To calm a fluttering engine belt, this part rubs on the machined aluminium bore of a cup, 26.5 mm in radius, as a tensioner's arm swings through 55°. It sits on a curved steel band of 22.3 to 24.3 mm radius with three 4 mm holes, at −18°, 0° and 18° from this part's middle; the bore is usable over 19 mm of height, and the holes' centres lie 9.75 mm above the lower end of that. The band presses it outward with about 620 N in normal running and 900 N at most, and the friction should be near 0.15 and steady, at up to 100 °C with some oil mist. It has to stay on the band for the unit's life, at 50,000 units a year.

A pad that must never come off is best moulded in place. I injection-mould it in PA6 onto the steel band. The plastic fills the three holes as pegs, and because these point outward like a fan, the pad can't slide off in any one direction.

The rubbing face spans 58° and is 17.5 mm high, about 470 mm². That gives 1.3 MPa in normal running and 1.9 MPa at most. The pad stands 2.2 mm proud of the band, which is the wear stock and also an even wall for moulding. Its ends slope back to the band, so they lead in and don't scrape.

Plain PA6 would stick and wear, so the grade has to be PTFE-filled and heat-stabilised. Its friction and wear are still to be tested.

The part in CadQuery (millimetres):

```python
"""Friction pad.

The origin is on the cup's axis, 42 mm below the usable bore; Z points out of the cup, and X through the pad's middle.
The shoe is the steel band; COIL_R and WIRE are those of the spring coil inside it.
"""

from math import cos, radians, sin
import cadquery as cq

BORE_R = 26.5
LIP_Z = 61
WIRE = 5.6
COIL_R = 19.5
PAD_SPAN = 29
PAD_Z = 43
PAD_H = 17.5
PEG_D = 4
PEG_ANGLES = (-18, 0, 18)
SHOE_T = 2
SHOE_SPAN = 35
SHOE_R = COIL_R + WIRE / 2 + SHOE_T


def polar(r, angle):
    return r * cos(radians(angle)), r * sin(radians(angle))


def pegs():
    """They fan out, and so lock the pad in the shoe's holes."""
    peg = (
        cq.Workplane("YZ", origin=(COIL_R, 0, PAD_Z + PAD_H / 2))
        .circle(PEG_D / 2)
        .extrude(3 * SHOE_T)
    )
    return [peg.rotate((0, 0, 0), (0, 0, 1), a) for a in PEG_ANGLES]


# Moulded onto the shoe, and rubs on the cup's bore; its ends slope as lead-ins
pad = (
    cq.Workplane("XY", origin=(0, 0, PAD_Z))
    .moveTo(*polar(BORE_R, -PAD_SPAN))
    .threePointArc((BORE_R, 0), polar(BORE_R, PAD_SPAN))
    .lineTo(*polar(SHOE_R, SHOE_SPAN - 1))
    .threePointArc((SHOE_R, 0), polar(SHOE_R, 1 - SHOE_SPAN))
    .close()
    .extrude(PAD_H)
)
for peg in pegs():
    pad = pad.union(peg)

# The pegs end flush with the inside of the shoe
result = pad.cut(cq.Workplane("XY").circle(SHOE_R - SHOE_T).extrude(LIP_Z))
```
